Three small belt wheels run on fixed stub axles on one side of a plate. Datum: the belt's middle plane, z 0; the plate's face is at z -17.

- Wheel: 14 wide, centred on z 0, with an 11 mm opening on the plate's side.
- Bearings: two 695 (5 x 13 x 4), at z -6 to -2 and z 3 to 7; inner ring shoulder 7.6 in diameter. A DIN 6799 clip of size 4 keeps them on.
- Plate: an M4 screw comes through a 4.5 hole or slot from behind. One axle is shifted to tension the belt, so it must be possible to hold it while the screw is tightened.
- Load: up to 24 N across the axle at z 0.
- 180 a year.

Apart from two flats, everything is round and on one axis, so it is turned from stainless 303 bar in one go, with no coat to spoil the bearing seat.

The foot is 12 in diameter, which gives the M4 screw a broad face to pull against the plate. It ends at z -8, 1 mm before the wheel. From there a 7 mm collar passes through the wheel's opening and ends at z -6. It touches only the bearing's inner ring, whose shoulder is 7.6.

The 5 mm seat runs to z 7, where a groove 0.75 wide and 4 in diameter takes the clip. 24 N at 6 mm from the step gives 144 N mm, or 12 MPa in the 5 mm section.

Two flats, 10 apart, let a spanner hold the foot while the screw is tightened. The M4 thread is 7 deep.

The model, in CadQuery:

```python
"""Idler axle."""

import math
import cadquery as cq

DRILL_POINT = 140
ARM_X = -35
CARRIER_T = 6
BELT_X = -12
IDLER_W = 14
IDLER_BEARING = (5, 13, 4, 7.6)
IDLER_LIP = 1
AXLE_THREAD_L = 7
AXLE_GROOVE_W = 0.75
AXLE_D, AXLE_FLATS, AXLE_FLATS_Z = 12, 10, -13
IDLER_BEARING_Z = (IDLER_LIP - IDLER_W / 2, IDLER_W / 2 - IDLER_BEARING[2])
PITCH = {3: 0.5, 4: 0.7, 5: 0.8, 6: 1, 8: 1.25, 16: 2}


def turned(points):
    """Revolves an outline of (radius, z) about z."""
    return cq.Workplane("XZ").polyline(points).close().revolve(360, (0, 0, 0), (0, 1, 0))


def core_hole(thread):
    return round(thread - PITCH[thread] + 0.01, 1)


def tapped(z, thread, depth):
    """A blind thread, with its core hole three pitches deeper."""
    core = core_hole(thread) / 2
    core_end = z + depth + 3 * PITCH[thread]
    tip = core_end + core / math.tan(math.radians(DRILL_POINT / 2))
    return turned([(0, z), (thread / 2, z), (thread / 2, z + depth), (core, z + depth), (core, core_end), (0, tip)])


def make_idler_axle():
    """The origin is in the belt's middle plane; the groove takes a DIN 6799 clip, the flats a spanner."""
    foot, radius, shoulder, end = ARM_X + CARRIER_T - BELT_X, IDLER_BEARING[0] / 2, IDLER_BEARING_Z[0], IDLER_W / 2
    axle = turned([(0, foot), (AXLE_D / 2, foot), (AXLE_D / 2, shoulder - 2), (3.5, shoulder - 2), (3.5, shoulder), (radius, shoulder), (radius, end), (2, end),
                   (2, end + AXLE_GROOVE_W), (radius, end + AXLE_GROOVE_W), (radius, end + 2), (radius - 0.5, end + 2.5), (0, end + 2.5)])
    flats = (
        cq.Workplane("XY", origin=(0, 0, AXLE_FLATS_Z))
        .rarray(1, AXLE_FLATS + AXLE_D, 1, 2)
        .rect(2 * AXLE_D, AXLE_D)
        .extrude(shoulder - AXLE_FLATS_Z)
    )
    return axle.cut(flats).cut(tapped(foot, 4, AXLE_THREAD_L))


result = make_idler_axle()
```
